A folding propeller has two blades, each turning on a steel bush. The hub holds the lower ends of the bushes, and this part holds the upper ends. Datum: the rotor's axis, on the underside of the part.

- Bushes: 7.98 mm outside, at 22 mm either side of the axis. They stand 1.2 mm above the datum face.
- An M5 screw from above passes through each bush into the hub and clamps it solid.
- A nylon washer, 20 mm across, lies under the part round each bush and needs full support.
- Four M3 screws from above at (±4.4, ±12.2) hold the whole stack to the motor; the bushes lie on x.
- Load: at 3,200 rpm each blade pulls outward with about 1.1 kN, of which some 600 N comes to this part
- Outdoors; 120 a year

The two blades pull in opposite directions, so the part works as a flat link in tension. A 3 mm plate of 7075-T6, cut by laser, is enough. Only the bush seats need milling afterwards.

The outline joins a 40 mm circle in the middle to a 22 mm circle round each bush, 66 mm overall. The end circles cover the 20 mm washers with 1 mm to spare.

Each seat is 8 mm across and 1.2 mm deep, so the bush bottoms in it and its side carries the pull. That gives 600 / (8 × 1.2) = 63 MPa on the seat, low for this alloy. A plain screw hole would leave the load to the screw.

Above the seat 1.8 mm remains under the M5 head, with a 5.2 mm hole. Through the seat the end still has about 53 mm² of metal, or 11 MPa. The four M3 holes are 3.4 mm.

CAD program (OpenSCAD, mm):

```openscad
// Hub cap.

$fn = 96;

CLEAR_M3 = 3.4;
CORNERS = [[1, -1], [1, 1], [-1, 1], [-1, -1]];
PIVOT_R = 22;
PIVOT_D = 8;
PIVOT_BORE = 5.2;
PIVOT_SEAT = 1.2;
HUB_D = 40;
HUB_END_D = 22;
HUB_CAP_T = 3;
HUB_SCREWS = [for (c = CORNERS) [c.x * 13 * sin(20), c.y * 13 * cos(20)]];  // 4 x M3 on 26
eps = 0.01;

module circles(points, d) {
    for (p = points)
        translate(p) circle(d = d);
}

module hub_plan() {
    hull() {
        circle(d = HUB_D);
        circles([[-PIVOT_R, 0], [PIVOT_R, 0]], HUB_END_D);
    }
}

difference() {
    linear_extrude(HUB_CAP_T)
        difference() {
            hub_plan();
            circles(HUB_SCREWS, CLEAR_M3);
            circles([[-PIVOT_R, 0], [PIVOT_R, 0]], PIVOT_BORE);
        }
    for (s = [-1, 1])
        translate([s * PIVOT_R, 0, -eps])
            cylinder(d = PIVOT_D, h = PIVOT_SEAT + eps);
}
```
